In a small servo, two fixed gear pins have their upper ends in a cover of glass-filled nylon. Each pin is hardened steel, 2 mm h6. The cover slides on over both at once and must come off again by hand. Design what supports the pin in the cover; the same piece serves both places, so we need 10,000 a year.

Take the plane where the gear's end face runs as z = 0, with the cover above. Around each pin the cover has a boss 5.8 mm across, whose face is at z = 0.15 and which can be bored to suit. Both bores are milled in one holding, each with its axis inside a zone 0.04 mm across. The pins end at z = 1.6 and 1.7, and below z = 0 they stand free for 9 and 4.2 mm. Side load is up to 140 N for seconds, and the gear's steel end may rub at z = 0. Play here tilts the gear.

A 2 mm pin straight in the nylon would press on it with about 50 MPa and the gear would rub on plastic. A brass bush spreads the 140 N over 3.6 mm of width, which brings the nylon down to about 29 MPa.

It is 1.5 mm long, so both pins pass right through. Of that, 1.35 mm sits in the boss and 0.15 mm stands out as the gear's thrust face, which keeps the gear off the nylon.

I turn it from C360 bar, which cuts cleanly at this size. The outside is knurled to 3.6 mm and pressed into a 3.56 mm seat, and a small chamfer starts it. The bore is reamed to 2.005 mm, which leaves 0.005 to 0.011 mm of play: close enough to keep the gear upright. Play alone doesn't let the cover slide, since two seats at the far sides of their zones put the bushes 0.04 mm off the pins' spacing. The longer pin bends to suit: with 9 mm free its stiffness is 3 x 210,000 x 0.785 / 9³ = 680 N/mm, so 0.04 mm takes 27 N. At a friction of 0.2 that is about 5 N of drag on each pin, and the cover still comes off by hand. At worst the bend adds 6 MPa to the nylon's 29. A chamfer at the bore's mouth catches the pin when the cover goes on blind.

The model, in CadQuery:

```python
"""Pin bush, drawn upside down: z = 0 is the end that goes deepest into the cover, and z = 1.5 is the thrust face, at the brief's z = 0."""

import cadquery as cq

LEAD_IN = 0.15  # chamfer at the bore's mouth and on the outside's inner end
PIN_SEAT_D = 2.005
BUSH_D = 3.6
BUSH_L = 1.5

bush = (
    cq.Workplane("XY")
    .circle(BUSH_D / 2)
    .extrude(BUSH_L)
    .faces("<Z")
    .edges()
    .chamfer(LEAD_IN)
    .faces(">Z")
    .workplane()
    .cskHole(PIN_SEAT_D, PIN_SEAT_D + 2 * LEAD_IN, 90)
)

result = bush
```
